A piston's aluminium arm needs a low-friction strip on its back, so that it slides on the cylinder and not metal on metal.

Distances are from the cylinder's axis. The bore's wall is at 25 mm. The arm has a round-ended seat along the stroke, 46 mm long and 5.5 mm wide, with a flat floor at 22.75 mm. The seat's sides are only 0.8 to 1.6 mm deep, and the strip must stay in it while the piston is handled. Once in the bore it cannot fall out.

The thrust is outward, up to about 370 N, mostly on one half of the strip. It slides 30.5 mm at about 60 mm/s, greased once for life, from -20 to 80 °C. There are four in each product, 24,000 a year.

Low friction with a single greasing points to PTFE. It is cut from sintered sheet by milling, which needs no mould.

The strip fills the 46 mm seat. At 5.56 mm wide it is 0.06 mm tight, which holds it until the piston is in the bore. It is 2.2 mm thick at its middle, so its face runs 0.05 mm off the wall. That face is arched to a radius of 24.95 mm to bear across its full width; a flat one would touch only at its edges.

If half the length carries the load, the pressure is 370 / (5.5 × 23) = 2.9 MPa. PTFE creeps under load, and the seat's sides confine its lower part. Wear over the product's life is still to be tested.

CAD program (FreeCAD, mm):

```python
"""Pad. A guide strip, arched to the bore. x runs along the stroke; z = 0 is the seat's floor, 22.75 mm from the cylinder's axis, and z points out toward the wall."""

import FreeCAD as App
import Part
from FreeCAD import Vector

BORE = 50
PAD_WIDTH = 5.5
PAD_LENGTH = 46
PAD_THICK = 2.2
PAD_PLAY = 0.05
PAD_PRESS = 0.06
PAD_FLOOR = BORE / 2 - PAD_PLAY - PAD_THICK

r = (PAD_WIDTH + PAD_PRESS) / 2
x = PAD_LENGTH / 2 - r
slot = Part.Wire([
    Part.LineSegment(Vector(-x, -r, 0), Vector(x, -r, 0)).toShape(),
    Part.Arc(Vector(x, -r, 0), Vector(x + r, 0, 0), Vector(x, r, 0)).toShape(),
    Part.LineSegment(Vector(x, r, 0), Vector(-x, r, 0)).toShape(),
    Part.Arc(Vector(-x, r, 0), Vector(-x - r, 0, 0), Vector(-x, -r, 0)).toShape(),
])
pad = Part.Face(slot).extrude(Vector(0, 0, 2 * PAD_THICK))

bore = Part.makeCylinder(BORE / 2 - PAD_PLAY, 2 * PAD_LENGTH, Vector(0, 0, -PAD_LENGTH))
bore.rotate(Vector(0, 0, 0), Vector(0, 1, 0), 90)
bore.translate(Vector(0, 0, -PAD_FLOOR))
pad = pad.common(bore)

result = pad
Part.show(result)
```
